This body of a small air cylinder, 5,000 a year, holds two piston lines at y ±17.5, z 15 (x from the front face, y from the centreline, z from the base; at most 90 wide, 34 high) at 1.05 MPa proof. On each line a 25 mm piston enters from the front and its seal works from x 56 to 74.3; a guide sleeve of 25.980 to 25.995 mm fills x 3 to 42, a lugged ring of 25.8 mm ends at 46, and a 25.9 mm cap fills 79.2 to 84, with O-rings at 5.5 to 7.5 and 80 to 82 and 26 x 1.2 circlips outside. It also takes an M6 stop bolt at y 0, z 24 (529 N, tip at x 14.8), M6-from-above or M8-from-below mounting at x 30 and 60, M5 side threads there at z 8.5 and 21.5, Rc 1/8 ports on both sides, and two 5 mm switch slots.

Two long bores and two slots run the whole length, so I extrude the section in 6063-T6, saw it to 87 mm and machine the rest. At 80 x 30 mm it has 2.0 mm over the cover seats.

The front seats are 26 mm and run 46.2 deep. The piston seal passes them free, then a 20° cone squeezes it into the bore. The front cross hole, 3.5 mm at x 43.8, lies in that free length. The rear one, at 77.5, is beyond the seal's travel and clear of the cap's O-ring.

Hard anodising closes a bore by 0.025 mm, so I cut 25.035 and 26.035. Each seat has a circlip groove of 27.2 x 1.3, with a 14° ramp behind it to lead the O-ring back in. Port holes stop 8.8 deep, leaving a 0.7 mm floor. The wall between the M8 threads and the seats is hardly thicker, at 0.8 mm.

The part in CadQuery (millimetres):

```python
"""Housing."""

from math import radians, tan
import cadquery as cq

BORE = 25
STROKE = 15
ROD_PITCH = 35
EDGE = 0.3  # broken edges
DRILL_POINT = 140
M5, M6, M8 = (5, 0.8, 4.2), (6, 1, 5), (8, 1.25, 6.8)
RC_1_8 = (9.728, 0.907, 8.4)  # ISO 7-1 Rc 1/8: it tapers 1 in 16 from its gauge plane at the face, and is drawn plain
THREAD_MOUTH = 0.1
M5_DEPTH, M5_DRILLED = 7.5, 9
BODY_L, BODY_W, BODY_H, BODY_R = 72 + STROKE, 80, 30, 0.8
AXIS_Z = BODY_H / 2
ROD_YS = (ROD_PITCH / 2, -ROD_PITCH / 2)
SLOT_PITCH, SLOT_MOUTH, SLOT_R = 64, 5, 0.4
SLOT_W, SLOT_DEPTH, SLOT_LIP = 6.3, 5.2, 1
MOUNT_XS, SIDE_ROWS = (30, 60), 13
CBORE, CBORE_DEPTH, CBORE_EDGE = 11, 6.3, 0.5  # for ISO 4762 M6
BASE_THREAD_DEPTH = 12  # M8 from below
PORT_XS = (46, BODY_L - 9)  # retract, extend
PORT_DEPTH, PORT_TAP_LEAD, PORT_DRILLED = 6.5, 0.9, 8.8  # the full thread (JIS B 0203 asks 6.2), its run-out and the hole
PORT_TAPPED = PORT_DEPTH + PORT_TAP_LEAD
AIRWAY, AIRWAY_XS = 3.5, (PORT_XS[0] - 2.2, PORT_XS[1] - 0.5)  # join the ports and both bores where no seal is squeezed
SEAT = 26  # seats of the covers; the piston seal passes through free
ANODISE = 0.025  # half of the coat grows outward, so a bore closes by this much
BORE_CUT, SEAT_CUT = (size + ANODISE + 0.01 for size in (BORE, SEAT))  # 25 H8 and 26 H7 once coated
RING_GROOVE, RING_GROOVE_W, RING_MARGIN = 27.2, 1.3, 1.8  # DIN 472 for a bore of 26
MOUTH, SEAL_ANGLE = 27, 20  # lead-ins at the seats' mouths and from the front seat into the bore
RAMP_D, RAMP_ANGLE = 26.9, 14  # leads the O-ring, 26.6 outside, from the ring groove back into the seat
RAMP_AT = RING_MARGIN + RING_GROOVE_W
END_PLAY = 0.2  # behind each cover, so that its retaining ring always snaps in
STOP_Z = AXIS_Z + 9
STOP_DEPTH, STOP_DRILLED = 17, 20
RING_T = 1.2
BUSH_L = 30
COVER_X = RING_MARGIN + RING_T
BUSH_AT = 7
SPIGOT_L = 2.5
HOLDER_X = COVER_X + BUSH_AT + BUSH_L + SPIGOT_L
POCKET_AT = 1.5
COLLAR_L = 2
BUMPER_X = HOLDER_X + POCKET_AT
FRONT_SEAT_L = BUMPER_X + COLLAR_L + END_PLAY
HEAD_RIM_L = 4.8
REAR_SEAT_L = COVER_X + HEAD_RIM_L + END_PLAY


def round_piece(points):
    """A round piece about Z, from the (diameter, z) corners of half its section."""
    return cq.Workplane("XZ").polyline([(d / 2, z) for d, z in points]).close().revolve(360, (0, 0, 0), (0, 1, 0))


def point_length(d, angle=DRILL_POINT):
    return d / 2 / tan(radians(angle / 2))


def cone_length(large, small, angle):
    """Of a cone between two diameters, at this angle to its axis."""
    return (large - small) / 2 / tan(radians(angle))


def tapped_hole(thread, depth, drilled, angle=DRILL_POINT):
    """A countersunk tapped hole, from z = 0 down."""
    major, _, drill = thread
    return round_piece([(0, 0), (major + 2 * THREAD_MOUTH, 0), (major, -THREAD_MOUTH), (major, -depth), (drill, -depth),
                        (drill, -drilled), (0, -drilled - point_length(drill, angle))])


def flat_hole(d, depth, edge=EDGE):
    """A flat-bottomed hole with a chamfered mouth, from z = 0 down."""
    return round_piece([(0, 0), (d + 2 * edge, 0), (d, -edge), (d, -depth), (0, -depth)])


def cover_seat(depth, cone=0):
    """A cover's seat from z = 0 down: lead-in, ring groove, ramp, and a shoulder or a cone of that length into the bore."""
    mouth, ramp = cone_length(MOUTH, SEAT_CUT, SEAL_ANGLE), cone_length(RAMP_D, SEAT_CUT, RAMP_ANGLE)
    return round_piece([(0, 0), (MOUTH, 0), (SEAT_CUT, -mouth), (SEAT_CUT, -RING_MARGIN), (RING_GROOVE, -RING_MARGIN),
                        (RING_GROOVE, -RAMP_AT), (RAMP_D, -RAMP_AT), (SEAT_CUT, -RAMP_AT - ramp),
                        (SEAT_CUT, -depth), (BORE_CUT, -depth - cone), (0, -depth - cone)])


def at_points(tool, origin, x_dir, normal, points):
    """Copies of a tool at points of a plane, square to it."""
    plane = cq.Plane(origin=origin, xDir=x_dir, normal=normal)
    return cq.Workplane(plane).pushPoints(points).eachpoint(lambda loc: tool.val().moved(loc), True)


def housing_body(bore=BORE_CUT):
    """The extruded body: two bores and two undercut switch grooves."""
    undercut = (SLOT_W - SLOT_MOUTH) / 2
    flank = [(SLOT_MOUTH / 2, 0), (SLOT_MOUTH / 2, -SLOT_LIP), (SLOT_W / 2, -SLOT_LIP - undercut), (SLOT_W / 2, -SLOT_DEPTH)]
    slot = cq.Workplane("YZ").polyline([(-y, z) for y, z in flank] + flank[::-1]).close().extrude(BODY_L)
    bores = (
        cq.Workplane("YZ", origin=(0, 0, AXIS_Z))
        .pushPoints([(y, 0) for y in ROD_YS])
        .circle(bore / 2)
        .extrude(BODY_L)
    )
    return (
        cq.Workplane("YZ", origin=(0, 0, AXIS_Z))
        .rect(BODY_W, BODY_H)
        .extrude(BODY_L)
        .edges("|X")
        .fillet(BODY_R)
        .cut(slot.translate((0, -SLOT_PITCH / 2, BODY_H)))
        .cut(slot.translate((0, SLOT_PITCH / 2, BODY_H)))
        .edges("|X")
        .filter(lambda e: abs(abs(e.Center().y) - SLOT_PITCH / 2) < SLOT_MOUTH)
        .fillet(SLOT_R)
        .cut(bores)
    )


housing = housing_body()

# Cover seats at both ends
rods = [(y, 0) for y in ROD_YS]
front_seat = cover_seat(FRONT_SEAT_L, cone_length(SEAT, BORE, SEAL_ANGLE))
housing = housing.cut(at_points(front_seat, (0, 0, AXIS_Z), (0, 1, 0), (-1, 0, 0), rods))
housing = housing.cut(at_points(cover_seat(REAR_SEAT_L), (BODY_L, 0, AXIS_Z), (0, 1, 0), (1, 0, 0), rods))

# Thread of the stop bolt
stop_hole = tapped_hole(M6, STOP_DEPTH, STOP_DRILLED)
housing = housing.cut(at_points(stop_hole, (0, 0, STOP_Z), (0, 1, 0), (-1, 0, 0), [(0, 0)]))

# Mounting holes: counterbored for M6 from above, tapped M8 from below
mounts = [(x, 0) for x in MOUNT_XS]
counterbore = flat_hole(CBORE, CBORE_DEPTH, CBORE_EDGE)
housing = housing.cut(at_points(counterbore, (0, 0, BODY_H), (1, 0, 0), (0, 0, 1), mounts))
housing = housing.cut(at_points(flat_hole(M8[2], BODY_H), (0, 0, BODY_H - CBORE_DEPTH), (1, 0, 0), (0, 0, 1), mounts))
base_thread = tapped_hole(M8, BASE_THREAD_DEPTH, BODY_H)
housing = housing.cut(at_points(base_thread, (0, 0, 0), (1, 0, 0), (0, 0, -1), mounts))

# Each side: four M5 and two Rc 1/8 ports
side_thread = tapped_hole(M5, M5_DEPTH, M5_DRILLED)
port = tapped_hole(RC_1_8, PORT_TAPPED, PORT_DRILLED, 180)
for side in (-1, 1):
    face = (0, side * BODY_W / 2, AXIS_Z), (1, 0, 0), (0, side, 0)
    housing = housing.cut(at_points(side_thread, *face, [(x, row * SIDE_ROWS / 2) for x in MOUNT_XS for row in (-1, 1)]))
    housing = housing.cut(at_points(port, *face, [(x, 0) for x in PORT_XS]))

airways = (
    cq.Workplane("XZ", origin=(0, 0, AXIS_Z))
    .pushPoints([(x, 0) for x in AIRWAY_XS])
    .circle(AIRWAY / 2)
    .extrude(BODY_W / 2, both=True)
)
housing = housing.cut(airways)

result = housing
```
